Both axes of a heavy motion table have inductive overtravel switches, and this part is what they sense. The switch must trip 300 mm before the table touches its end buffer and stay tripped through the buffer's 230 mm stroke.

The part lies on a flat steel plate. The switch is 18 mm across, looks straight down, and its thread is set so that its face runs 4 mm above the part. In the tightest place a rail's flank is 17.5 mm to one side of the switch's axis, and the plate ends 16 mm to the other side. Guide blocks pass 13 mm above the plate. The table runs at up to 3 m/s, indoors. There is no load. We need 16 a year.

The length comes straight from the travel: 300 mm of lead, 230 mm of buffer stroke and 20 mm to spare make 550 mm.

The plate underneath is steel too, so the switch must see a clear step. At 8 mm thick, the flag is 4 mm from the sensing face while the bare plate is 12 mm away, and the guide blocks still pass 5 mm above it. A width of 30 mm covers the 18 mm switch with 12 mm to spare in all and fits the 33.5 mm between rail and plate edge.

It is cut from S355 plate, which an inductive switch senses well, and zinc plated against rust. The corners have a 5 mm radius. It has no holes: with no load on it, it is glued down, and can be set to the measured buffer position on site.

The model, in FreeCAD:

```python
"""Limit flag."""

import FreeCAD as App
import Part
from FreeCAD import Vector

BUFFER_STROKE = 230


def plate(w, length, t, corner=5):
    flat = Part.makeBox(w, length, t, Vector(-w / 2, -length / 2, 0))
    uprights = [e for e in flat.Edges if abs(e.CenterOfMass.z - t / 2) < 1e-6]
    return flat.makeFillet(corner, uprights)


FLAG_LEAD = 300
FLAG = (30, FLAG_LEAD + BUFFER_STROKE + 20, 8)  # it trips its switch ahead of the buffers, and holds it through their stroke

result = plate(*FLAG)
Part.show(result)
```
